Please design the stator iron for a three-phase, four-pole motor at 50 Hz, with the rotor on the outside.

It sits on a steel tube, 58.05 mm across, from z 48 to z 123 (z from the fan's mounting face), against a shoulder 74 mm across at z 48. A knurl on the tube, 15 mm long, keys the iron when it is the hotter of the two. The rotor's bore is 138 mm and covers the same length. The bearings and tube hold the two in line well enough for a 0.5 mm gap.

The winding is single-layer, with 304 turns a phase of 0.9 mm wire, fed in from outside a few wires at a time. Each bundle has 0.35 mm of insulation round it and a 2.5 mm thick wedge over it. The iron takes 17 N m at starting and runs hot, with the winding protected at 150 °C. We make 2,000 motors a year.

Alternating flux calls for thin sheets, so the stack is 75 mm of 0.5 mm M400-50A laminations, stamped and interlocked. Bore and outside are ground afterwards. At 137 mm across it leaves the 0.5 mm gap, and its 58 mm bore presses onto the tube by 0.05 mm. Iron about 70 K hotter than the tube would grow by as much and lose that grip, so the tube's knurl must then take the 17 N m.

Two slots for each pole and phase make 24 slots. A single layer then has four coils a phase, so each slot holds 76 wires, or 48 mm² of copper. Insulation and wedge leave about 110 mm², a fill of 0.44 that can still be wound by hand.

The teeth are parallel, 7.5 mm wide, so the flux density stays even along them, and the slots widen outward between them. Each slot has a round root, which the insulation can follow without a crease. The mouth is 2.8 mm wide and lets two wires pass side by side, while the tooth tips beside it hold the wedge.

The part in build123d (millimetres):

```python
"""Stator stack."""

from math import cos, radians, sin, tan
from build123d import *

STATOR_D = 137
STACK_Z = 48
STACK_L = 75
STACK_BORE = 58
SLOTS, TOOTH_W, SLOT_ROOT, SLOT_TOP, SLOT_MOUTH = 24, 7.5, 47, 66, 2.8


def polar(radius, angle, z=0):
    return Vector(radius * cos(radians(angle)), radius * sin(radians(angle)), z)


HALF_PITCH = 180 / SLOTS
ROOT_RADIUS = SLOT_ROOT * sin(radians(HALF_PITCH)) - TOOTH_W / 2


def slot_face(inset, top):
    """A round-bottomed slot between parallel teeth, `inset` from the iron and ending at radius `top`."""
    foot = Vector(SLOT_ROOT, 0) + polar(ROOT_RADIUS - inset, 90 + HALF_PITCH)
    wide = foot.Y + (top - foot.X) * tan(radians(HALF_PITCH))
    with BuildSketch() as slot:
        with BuildLine():
            flanks = Polyline((foot.X, foot.Y), (top, wide), (top, -wide), (foot.X, -foot.Y))
            ThreePointArc(flanks @ 1, (SLOT_ROOT - ROOT_RADIUS + inset, 0), flanks @ 0)
        make_face()
    return slot.sketch


outside = STATOR_D
bore = STACK_BORE

slot = slot_face(0, SLOT_TOP)
with BuildPart() as stack:
    with BuildSketch(Plane.XY.offset(STACK_Z)):
        Circle(outside / 2)
        Circle(bore / 2, mode=Mode.SUBTRACT)
        with PolarLocations(0, SLOTS):
            add(slot, mode=Mode.SUBTRACT)
        with PolarLocations(SLOT_TOP, SLOTS):
            Rectangle(10, SLOT_MOUTH, mode=Mode.SUBTRACT)
    extrude(amount=STACK_L)

result = stack.part
```
